- Base of a forearm force rig. It joins a force sensor to a desk.
- Datum: sensor axis at the underside, x along the desk edge, y toward the user.
- Sensor: six M8 threads on a 60 mm circle from 0°, above a 2 mm disc. Two 5 mm dowels at 30° and 150° on that circle reach 4 mm into this part.
- M8 x 20 button-head screws from below, each with a 24 x 2 mm washer and a disc spring, 1.2 mm high when set to 1240 N. At least 7.5 mm of thread must engage, and no head may touch the desk.
- Clamp: 1.5 kN at (-87, 11). Its rail stands from y = 45.9 outward.
- Three bonded rubber strips with fully round ends, 294 x 24 x 2 mm. The middle one, under the clamp, must touch 0.6 mm after the outer two.
- Load: 150 N up, down or sideways at (86, -98, 112).
- Room: 500 x 380 mm. The whole rig stays under 3 kg.
- Five a year.

The mass limit rules out a stiff metal plate of this area, so I take 15 mm plywood, 420 x 300 mm and about 1.3 kg. A router cuts it from the sheet, underside first.

The rear edge lies at y = 45, just clear of the clamp's rail. Counterbores 25 mm wide and 8 mm deep hide the screw heads and leave 7 mm of wood under load. The washer spreads 1240 N over 389 mm², which is 3.2 MPa. With this depth the screws reach 7.8 mm into the sensor.

The strips' pockets have 0.25 mm of play all round. The outer two are 0.5 mm deep, at x = -184 and 60, which spreads the grip over 244 mm against slewing. The middle one is 1.1 mm deep, which gives the 0.6 mm delay. The dowel holes are 4.9 mm, so the pins sit tight and take the sideways load.

The model, in CadQuery:

```python
"""Board."""

import math
import cadquery as cq

BOARD_L, BOARD_W, BOARD_T = 420, 300, 15
BOARD_LEFT, BOARD_REAR = -200, 45
BOARD_EDGE = 0.5
SINK_D, SINK_DEPTH = 25, 8  # under the board
DOWEL_BOARD_HOLE = 4.9
DOWEL_BOARD_DEPTH = 5
FOOT_L = 294
FOOT_W = 24
FOOT_SINK, FOOT_LIFT, FOOT_PLAY = 0.5, 0.6, 0.25
FOOT_SEATS = ((-184, FOOT_SINK), (-87, FOOT_SINK + FOOT_LIFT), (60, FOOT_SINK))  # place and depth
BOLT_R = 30
BOLT_COUNT = 6
BOLT_CLEAR = 9
LOWER_DOWELS = (30, 150)
FOOT_Y = BOARD_REAR - BOARD_W / 2
BOLT_ANGLES = [360 * k / BOLT_COUNT for k in range(BOLT_COUNT)]


def polar(r, angle):
    return r * math.cos(math.radians(angle)), r * math.sin(math.radians(angle))


def bolts(turn=0):
    return [polar(BOLT_R, a + turn) for a in BOLT_ANGLES]


def dowels(angles, turn=0):
    return [polar(BOLT_R, a + turn) for a in angles]


board = (
    cq.Workplane("XY", origin=(BOARD_LEFT, BOARD_REAR - BOARD_W, 0))
    .box(BOARD_L, BOARD_W, BOARD_T, centered=False)
    .faces(">Z")
    .edges()
    .chamfer(BOARD_EDGE)
    .faces(">Z")
    .workplane(origin=(0, 0, BOARD_T))
    .pushPoints(bolts())
    .hole(BOLT_CLEAR)
    .faces(">Z")
    .workplane(origin=(0, 0, BOARD_T))
    .pushPoints(dowels(LOWER_DOWELS))
    .hole(DOWEL_BOARD_HOLE, DOWEL_BOARD_DEPTH)
)
board = board.cut(cq.Workplane("XY").pushPoints(bolts()).circle(SINK_D / 2).extrude(SINK_DEPTH))
for x, depth in FOOT_SEATS:
    board = board.cut(
        cq.Workplane("XY")
        .center(x, FOOT_Y)
        .slot2D(FOOT_L + 2 * FOOT_PLAY, FOOT_W + 2 * FOOT_PLAY, 90)
        .extrude(depth)
    )

result = board
```
